We need the rear closure of a wheel motor, 2,000 a year. It supports the back of the shaft and carries the encoder.

Take the housing's rear face as datum. The housing is 120 mm outside and 102 mm inside, with six M4 threads on a 111 mm circle. The shaft runs in a sealed 6001 bearing, 28 mm outside and 8 mm wide, whose inward face lies 6 mm inside the datum. A wave spring 1 mm high when fitted pushes the bearing's outer ring inward with 60 N. An encoder board, 66 mm outside with a 38 mm hole, sits 3 mm inside the datum on two M3 screws on a 58 mm circle.

At worst the wheel carries 1,000 N, 16 mm in front of the front bearing, with 150 N sideways at its 70 mm radius. The bearings are 51.5 mm apart. A moving plate passes 9.5 mm behind the datum. The air carries cardboard dust.

The rear bearing sees up to (1,000 x 16 + 150 x 70) / 51.5 = 515 N, so accuracy matters more than strength. I turn the cover from 6061-T6 and cut the spigot and bearing seat in one chucking, which keeps them concentric.

The 101.9 mm spigot enters the housing by 3 mm and centres the cover. Its face is also the encoder's seat. The flange behind the datum is 6 mm thick, leaving 3.5 mm to the moving plate.

Bearing, spring and a lip behind them need 12 mm, more than the 9 mm of the flat part. A 36 mm boss therefore runs on to 6 mm inside the datum and passes through the encoder board with 1 mm all round. Behind the spring a 3 mm lip remains, round an 18 mm opening, which the bearing's seals close to dust.

Six 4.5 mm holes take the cover screws. These must have ISO 7380 button heads, 2.2 mm high, which leave 1.3 mm to the moving plate; 4 mm cap heads would strike it. The two M3 threads are blind, so the encoder screws open no path for dust.

The model, in CadQuery:

```python
"""Motor cover. z runs toward the wheel; the datum, the housing's rear face, lies at z = -61."""

import cadquery as cq

MOTOR_D = 120
MOTOR_BACK = -61
MOTOR_END = -67
COVER_PCD = 111
STATOR_D = 102
SPIGOT_PLAY = 0.1
COVER_FACE = -58
REAR_BEARING_Z = -63
ENCODER_PCD = 58
PITCH = {3: 0.5, 4: 0.7, 5: 0.8, 6: 1.0}
CLEARANCE = {3: 3.4, 4: 4.5, 5: 5.5, 6: 6.6}
DRILL_POINT = 0.3  # of the diameter, 118 degrees


def tapped_hole(d, depth):
    """A blind tapped hole with its pilot, running down from the origin."""
    core = d - PITCH[d]
    core_depth = depth + 3 * PITCH[d]
    return (
        cq.Workplane("XZ")
        .polyline([
            (0, 0.5), (d / 2, 0.5), (d / 2, -depth), (core / 2, -depth),
            (core / 2, -core_depth), (0, -core_depth - DRILL_POINT * core),
        ])
        .close()
        .revolve(360, (0, 0, 0), (0, 1, 0))
        .val()
    )


COVER_SPIGOT_D = STATOR_D - SPIGOT_PLAY
BOSS_TOP = REAR_BEARING_Z + 8
BEARING_FLOOR = REAR_BEARING_Z - 1

# flange, spigot and bearing boss
cover = (
    cq.Workplane("XY", origin=(0, 0, MOTOR_END))
    .circle(MOTOR_D / 2)
    .extrude(MOTOR_BACK - MOTOR_END)
    .faces("<Z").edges().chamfer(1)
    .faces(">Z").workplane()
    .circle(COVER_SPIGOT_D / 2)
    .extrude(COVER_FACE - MOTOR_BACK)
    .faces(">Z").edges().chamfer(0.5)
    .faces(">Z").workplane()
    .circle(18)
    .extrude(BOSS_TOP - COVER_FACE)
)

# bearing seat and shaft opening
cover = (
    cover.faces(">Z").workplane()
    .hole(28, BOSS_TOP - BEARING_FLOOR)
    .faces(">Z").edges(cq.selectors.RadiusNthSelector(0)).chamfer(0.5)
    .faces(">Z").workplane()
    .hole(18)
)

# cover screws
cover = (
    cover.copyWorkplane(cq.Workplane("XY", origin=(0, 0, MOTOR_BACK)))
    .polarArray(COVER_PCD / 2, 0, 360, 6)
    .hole(CLEARANCE[4])
)

# encoder screws
encoder_tap = tapped_hole(3, 5.5)
cover = (
    cover.copyWorkplane(cq.Workplane("XY", origin=(0, 0, COVER_FACE)))
    .polarArray(ENCODER_PCD / 2, 0, 360, 2)
    .cutEach(lambda loc: encoder_tap.moved(loc), useLocalCoords=True)
)

result = cover
```
